- Last wheel of a small toy gearbox. It gives a 4 to 1 reduction onto a hexagonal steel shaft, 2.5 mm across flats (h11).
- Datum: the shaft's axis, and the gearbox's parting plane at z = 0.
- Driving pinion: 10 teeth, module 0.5, 20 degrees, profile shift +0.4. Its axis is 12.47 mm away and its teeth run from z = 1.0 to 5.4 mm.
- On the same pin as that pinion sits a wheel of 9.3 mm radius, from z = -0.6 to 1.0 mm. It passes 3.17 mm from our axis.
- Two hubs on the shaft end at z = -10.5 and 12.6 mm. Nothing else can keep the gear in place along the shaft.
- Torque: 3.4 mN m in use, 22 when the toy is held. About 50 to 120 rpm, unlubricated.
- Number needed: 100,000 a year.

Four to one on a 10-tooth pinion means 40 teeth, shifted by -0.4 to suit the pinion. Acetal runs dry and moulds small teeth well. The face is 2.2 mm wide and lies inside the pinion's 4.4 mm, so some axial float does no harm. When the toy is held, the tooth force is 22 / 10 = 2.2 N, about 10 MPa at the root.

The hub does the locating. It runs both ways along the shaft, 22.4 mm in all, and stops 0.3 and 0.4 mm short of the two hubs. It can't be thick, because the neighbouring wheel passes at 3.17 mm. At 5.4 mm diameter it clears that wheel by about 0.5 mm.

Only 6 mm of the bore is hexagonal, 0.05 mm loose, with crush ribs on three flats at its end. The rest is a round bore from 3 mm, widening outwards so that the core pins draw.

The part in CadQuery (millimetres):

```python
"""Output gear. Origin on the shaft's axis, at the lower face of the teeth, which is 2.4 mm above the gearbox's parting plane."""

import math
import cadquery as cq

RIB_T = 1
CORE_DRAFT = 0.6  # bosses, ribs and slots
SLIP = 0.1
TIGHT = 0.05
CRUSH_W = 0.4
CRUSH_L = 1.5
CRUSH_RAMP = 0.5
MODULE, PRESSURE_ANGLE, SHIFT, BACKLASH = 0.5, 20, 0.4, 0.13
DEDENDUM = 1.3  # in modules
OUTPUT_Z = 40
OUTPUT_FACE = 2.2
OUTPUT_HUB_D = 5.4
OUTPUT_SEAT_L = 6
SLEEVE_Z, SLEEVE_BORE = (-12.6, 9.8), 3  # the gear's hub reaches nearly to the two hubs on the shaft, which keep it in mesh
HEX_AF = 2.5
HEX_PLAY = 0.05


def polar(radius, angle):
    return (radius * math.cos(math.radians(angle)), radius * math.sin(math.radians(angle)))


def turned(profile):
    """A body of revolution about the upright axis, from (radius, z) corners."""
    return cq.Workplane("XZ").polyline(profile).close().revolve(360, (0, 0, 0), (0, 1, 0))


def crush_ribs(diameter, z0, z1):
    """Ribs in a slip fit, which grip a peg or shaft of this size: from their ramps at z0 to z1."""
    land, back = (diameter - TIGHT) / 2, diameter / 2 + SLIP
    bars = (
        cq.Workplane("XY", origin=(0, 0, z0))
        .polarArray(land, 90, 360, 3)
        .rect(RIB_T, CRUSH_W)
        .extrude(z1 - z0)
    )
    return turned([(back, z0), (land, z0 + CRUSH_RAMP), (land, z1), (back, z1)]).intersect(bars)


def gear_outline(teeth, shift):
    """Involute teeth, one of them on +x. The wheel is shifted in and gives most of the backlash."""
    pitch_r, alpha = MODULE * teeth / 2, math.radians(PRESSURE_ANGLE)
    base_r, root_r = pitch_r * math.cos(alpha), pitch_r + MODULE * (shift - DEDENDUM)
    tip_r = pitch_r + MODULE * (shift + 1)

    def half_tooth(r):
        roll = math.acos(min(base_r / r, 1))
        at_pitch = (MODULE * (math.pi / 2 + 2 * shift * math.tan(alpha)) - BACKLASH * 0.7) / (2 * pitch_r)
        return math.degrees(at_pitch + math.tan(alpha) - alpha - math.tan(roll) + roll)

    mid_r = (base_r + tip_r) / 2
    base_a, mid_a, tip_a = half_tooth(base_r), half_tooth(mid_r), half_tooth(tip_r)
    pitch = 360 / teeth

    sketch = cq.Workplane("XY").moveTo(*polar(root_r, -base_a))
    for k in range(teeth):
        a = k * pitch
        sketch = (
            sketch.lineTo(*polar(base_r, a - base_a))
            .threePointArc(polar(mid_r, a - mid_a), polar(tip_r, a - tip_a))
            .threePointArc(polar(tip_r, a), polar(tip_r, a + tip_a))
            .threePointArc(polar(mid_r, a + mid_a), polar(base_r, a + base_a))
            .lineTo(*polar(root_r, a + base_a))
            .threePointArc(polar(root_r, a + pitch / 2), polar(root_r, a + pitch - base_a))
        )
    return sketch.close()


gear = gear_outline(OUTPUT_Z, -SHIFT).extrude(OUTPUT_FACE)

# The hub narrows toward both ends
slope = math.tan(math.radians(CORE_DRAFT))
bottom, top = SLEEVE_Z
hub_r, bore_r = OUTPUT_HUB_D / 2, SLEEVE_BORE / 2
gear = gear.union(
    turned([(0, bottom), (hub_r + bottom * slope, bottom), (hub_r, 0), (hub_r - top * slope, top), (0, top)])
)

# The bores widen toward the ends
for seat_end, end in zip((0, OUTPUT_SEAT_L), SLEEVE_Z):
    end_r = bore_r + abs(end - seat_end) * slope
    gear = gear.cut(turned([(0, seat_end), (bore_r, seat_end), (end_r, end), (0, end)]))

# Hexagonal seat, with crush ribs on three flats and a lead-in
hexagon = (
    cq.Workplane("XY")
    .polygon(6, (HEX_AF + HEX_PLAY) / math.cos(math.radians(30)))
    .extrude(OUTPUT_SEAT_L)
)
gear = (
    gear.cut(hexagon)
    .union(crush_ribs(HEX_AF, OUTPUT_SEAT_L - CRUSH_L, OUTPUT_SEAT_L))
    .cut(turned([(0, 0), (bore_r, 0), (0, bore_r)]))
)

result = gear
```
